- Carries one rear motor of a racing quadcopter, with its speed controller and light strip. It is a crash spare and must be cheap.
- One pattern for left and right: 6,000 a year.
- Datum: craft's plan centre, tail +y, left arm, mm.
- Motor axis (91,86). M3 screws at radius 8 (91° and 271°) and 9.5 (1° and 181°). A 6 mm clip turns below the motor's foot; three phase leads drop 9.4 from the axis, toward 226°.
- Controller below: M2 screws (67.2,69.4), (74.8,61.4).
- Light strip 28 x 4.4, its ends slanting to a length of 25.2 on the arm's side, centred (58,69.5), lying at 34.5° on the rear edge.
- Root lies on a rail from x 18.4: M2 screws (30,42), (40,29.6). At (22.5,60.5) and (22.2,27), 4 mm dowels enter 1.3 deep from both faces.
- A plugged three-wire harness rises at (27.7,30.6); the arm must come off without cutting it.
- Thrust 4.5 N upward. Dry outdoor use.

Since one pattern must serve both sides, the arm is a flat plate with plain through holes that can be turned over. Phenolic laminate, routed, keeps the spare cheap and insulates the controller. Carbon would be several times stiffer, but dearer.

Two dowels of 1.3 mm meet in each hole, so 3 mm thickness leaves 0.4 mm between them. The arm tapers from a root 42 mm wide to a 12.5 mm radius round the motor. Its weakest place is the inner end of the strip's notch: 4.5 N x 48 mm on 24 x 3 mm gives about 6 MPa. Bending of roughly 1.4 mm at full thrust is the price of the material.

An 8 mm hole clears the shaft's clip, and a 6 x 4.6 mm slot takes the phase leads. The harness slot, 8.4 x 5 mm, has a 3 mm throat out to the root, so the wires slip out one by one.

The model, in CadQuery:

```python
"""Rear arm."""

import math
import cadquery as cq

ARM_T = 3
M2_CLEAR = 2.2
M3_CLEAR = 3.2
DOWEL_HOLE = 4.1
CUTTER_R = 1.3  # inside corners of routed plates
MOTOR_X, MOTOR_Y = 91, 86
MOTOR_HOLES = [(8, 45), (9.5, 135), (8, 225), (9.5, 315)]  # radius, angle: the standard 16 x 19 M3 motor cross
TIP_R, SHAFT_RELIEF = 12.5, 8
LEAD_SLOT = (-9.4, 6, 4.6)  # middle, length and width of the phase leads' way under the motor
REAR_ARM = [(18.4, 23.5, 1), (40, 23.5, 2), (67.6, 44.9, 60)]
REAR_ARM_TAIL = [(69.6, 77.6), (46.5, 61.8), (32.4, 61.2, CUTTER_R), (32.2, 65.3, 0.5), (18.4, 65.3, 1)]
ROOT_BOLT, EAR_BOLT = (30, 42), (40, 29.6)
TAIL_BOLT = (22.5, 60.5)
WALL_SCREW = (22.2, 27)
REAR_WAY = (27.7, 30.6, 90)
WAY_L, WAY_W, THROAT_W = 8.4, 5, 3
REAR_MOTOR_ANGLE = 46
REAR_ESC = (71, 65.4, 43)
ESC_BOLT = 5.5
REAR_STRIP = (58, 69.5, 214.5)
STRIP_L = 28
STRIP_W = 4.4
STRIP_SLANT = 1.4
STRIP_GAP = 0.1
SIDES = (1, -1)


def polar(radius, angle, about=(0, 0)):
    return about[0] + radius * math.cos(math.radians(angle)), about[1] + radius * math.sin(math.radians(angle))


def spot(place):
    """The workplane at (x, y, angle)."""
    return cq.Workplane(cq.Plane(origin=(place[0], place[1], 0), xDir=(*polar(1, place[2]), 0), normal=(0, 0, 1)))


def tangent(point, centre, radius, hand):
    """Where the line from a point touches a circle."""
    dx, dy = point[0] - centre[0], point[1] - centre[1]
    return polar(radius, math.degrees(math.atan2(dy, dx) + hand * math.acos(radius / math.hypot(dx, dy))), centre)


REAR_MOTOR = (MOTOR_X, MOTOR_Y, REAR_MOTOR_ANGLE)

# outline, with the round tip under the motor
plate = (
    cq.Workplane("XY")
    .polyline([*[p[:2] for p in REAR_ARM], tangent(REAR_ARM[-1], REAR_MOTOR, TIP_R, 1)])
    .threePointArc(polar(TIP_R, REAR_MOTOR_ANGLE, REAR_MOTOR), tangent(REAR_ARM_TAIL[0], REAR_MOTOR, TIP_R, -1))
    .polyline([p[:2] for p in REAR_ARM_TAIL], includeCurrent=True)
    .close()
    .extrude(ARM_T)
)
for x, y, *radius in [*REAR_ARM, *REAR_ARM_TAIL]:
    if radius:  # a third number rounds its corner
        plate = plate.edges(cq.selectors.NearestToPointSelector((x, y, ARM_T / 2))).fillet(radius[0])

# notch for the light strip; its ends slant toward the arm
outer_x = STRIP_L / 2 + STRIP_SLANT + STRIP_GAP
inner_x = STRIP_L / 2 - STRIP_SLANT + STRIP_GAP * (math.hypot(STRIP_SLANT, STRIP_W) - STRIP_SLANT) / STRIP_W
inner_y = STRIP_W / 2 + STRIP_GAP
notch = (
    cq.Workplane("XY")
    .polyline([(outer_x, -1.5 * STRIP_W), (inner_x, inner_y), (-inner_x, inner_y), (-outer_x, -1.5 * STRIP_W)])
    .close()
    .extrude(ARM_T)
    .edges("|Z and >Y")
    .fillet(CUTTER_R + 0.1 + STRIP_GAP)
    .rotate((0, 0, 0), (0, 0, 1), REAR_STRIP[2])
    .translate((REAR_STRIP[0], REAR_STRIP[1], 0))
)

shaft_relief = spot(REAR_MOTOR).circle(SHAFT_RELIEF / 2).extrude(ARM_T)
lead_slot = (
    spot(REAR_MOTOR)
    .center(LEAD_SLOT[0], 0)
    .rect(*LEAD_SLOT[1:])
    .extrude(ARM_T)
    .edges("|Z")
    .fillet(CUTTER_R + 0.2)
)

way = spot(REAR_WAY).slot2D(WAY_L, WAY_W).extrude(ARM_T)
# open to the root, so that the arm slides off its harness
throat = (
    spot(REAR_WAY)
    .center((WAY_L - WAY_W) / 2, REAR_WAY[0] / 2)
    .rect(THROAT_W, REAR_WAY[0])
    .extrude(ARM_T)
)

plate = plate.cut(notch).cut(shaft_relief).cut(lead_slot).cut(way).cut(throat)

# the drilled holes
motor_holes = [polar(r, REAR_MOTOR_ANGLE + a, REAR_MOTOR) for r, a in MOTOR_HOLES]
esc_holes = [polar(ESC_BOLT, REAR_ESC[2] + s * 90, REAR_ESC) for s in SIDES]
for points, d in [
    (motor_holes, M3_CLEAR),
    ([*esc_holes, ROOT_BOLT, EAR_BOLT], M2_CLEAR),
    ([TAIL_BOLT, WALL_SCREW], DOWEL_HOLE),
]:
    plate = plate.cut(cq.Workplane("XY").pushPoints(points).circle(d / 2).extrude(ARM_T))

result = plate
```
